A robot's base axis must turn 187° each way and still end on solid metal. A loose part is dragged along by the column and then stopped by the base. Measure from the axis and from the machined top of the base.

- It lies on that top, round a fixed reducer flange 204 mm across and 17 high.
- A lug, 24 mm wide from radius 103.5 and spanning ±11°, is welded on at 0°. The column's buffers push it.
- Two fixed dowels, 16 mm across, stand at radius 116. With the part in mid position they are at 105° and 255°. Their 22 mm heads begin 13.2 above the top.
- Travel: 48° each way.
- Peak torque: 2,800 N m, possibly all on one dowel.
- Room: radius 131.5, where a cable clamp on the column sweeps past, from 6 mm below the top upward. Inside that radius the column's parts sweep from 16 mm above the top.
- Dry, inside a guard.
- 1,500 a year.

The flange in the middle and the dowels round it ask for a flat ring with two curved slots. It is laser-cut from 12.7 mm S355, which welds well to the lug, and plated after welding.

The 205 mm bore guides the ring on the reducer's flange with 0.5 mm all round. The thickness leaves 0.5 mm under the dowel heads, so the ring slides but cannot lift off.

The slots are 17.4 mm wide for the 16 mm dowels. Their ends are placed so that contact comes at 48°, with the play counted in.

If one dowel takes everything, the force is 2,800 / 0.116 = 24 kN. On 16 x 12.7 mm that presses 119 MPa, well within the steel's yield.

An outside diameter of 258 mm leaves 4.3 mm outside each slot and 4.8 inside. These rails are the slender places. The outer one has little room to grow: the rim passes the column's cable clamp with 2.5 mm between them, or 2 mm when the ring has slid over by its play. The sector with the lug is solid from 307° round to 53°, so the push reaches the nearer dowel without crossing a slot.

CAD program (FreeCAD, mm):

```python
"""Trailing stop. The column's buffers drag it by its lug until its slots end on the dowels, so that axis 1 passes a full turn and still has a stop."""

import math
import FreeCAD as App
import Part
from FreeCAD import Vector

Z = Vector(0, 0, 1)
LIMITS = {"A1": (-185, 185)}
OVERRUN = 2  # the buffers stand this far past the controller's limits
TRAILING = dict(bore=205, d=258, sheet=12.7, r=116, play=1.4, slots=(105, 255))
TRAILING_LUG = dict(half_angle=11)
STOP_DOWEL = dict(d=16)
STOP_BLOCK = dict(half_angle=30)  # half_angle: to the tips of its buffers
TRAILING_TRAVEL = LIMITS["A1"][1] + OVERRUN - 180 + STOP_BLOCK["half_angle"] + TRAILING_LUG["half_angle"]


def polar(r, angle):
    a = math.radians(angle)
    return Vector(r * math.cos(a), r * math.sin(a), 0)


def disc(r):
    return Part.Face(Part.Wire(Part.makeCircle(r)))


def arc_slot(r, start, end, width):
    """A slot along an arc round the origin, with round ends centred on the arc's ends."""
    inner, outer = r - width / 2, r + width / 2
    start_tip = polar(r, start) + polar(width / 2, start - 90)
    end_tip = polar(r, end) + polar(width / 2, end + 90)
    middle = (start + end) / 2
    arcs = [
        Part.Arc(polar(outer, start), polar(outer, middle), polar(outer, end)),
        Part.Arc(polar(outer, end), end_tip, polar(inner, end)),
        Part.Arc(polar(inner, end), polar(inner, middle), polar(inner, start)),
        Part.Arc(polar(inner, start), start_tip, polar(outer, start)),
    ]
    return Part.Face(Part.Wire([arc.toShape() for arc in arcs]))


def trailing_outline():
    """A ring round the reducer's flange, with a slot for each stop dowel."""
    half = TRAILING_TRAVEL - math.degrees(TRAILING["play"] / 2 / TRAILING["r"])
    outline = disc(TRAILING["d"] / 2).cut(disc(TRAILING["bore"] / 2))
    for middle in TRAILING["slots"]:
        outline = outline.cut(arc_slot(TRAILING["r"], middle - half, middle + half, STOP_DOWEL["d"] + TRAILING["play"]))
    return outline.Faces[0]


stop = trailing_outline().extrude(Z * TRAILING["sheet"])

result = stop
Part.show(result)
```
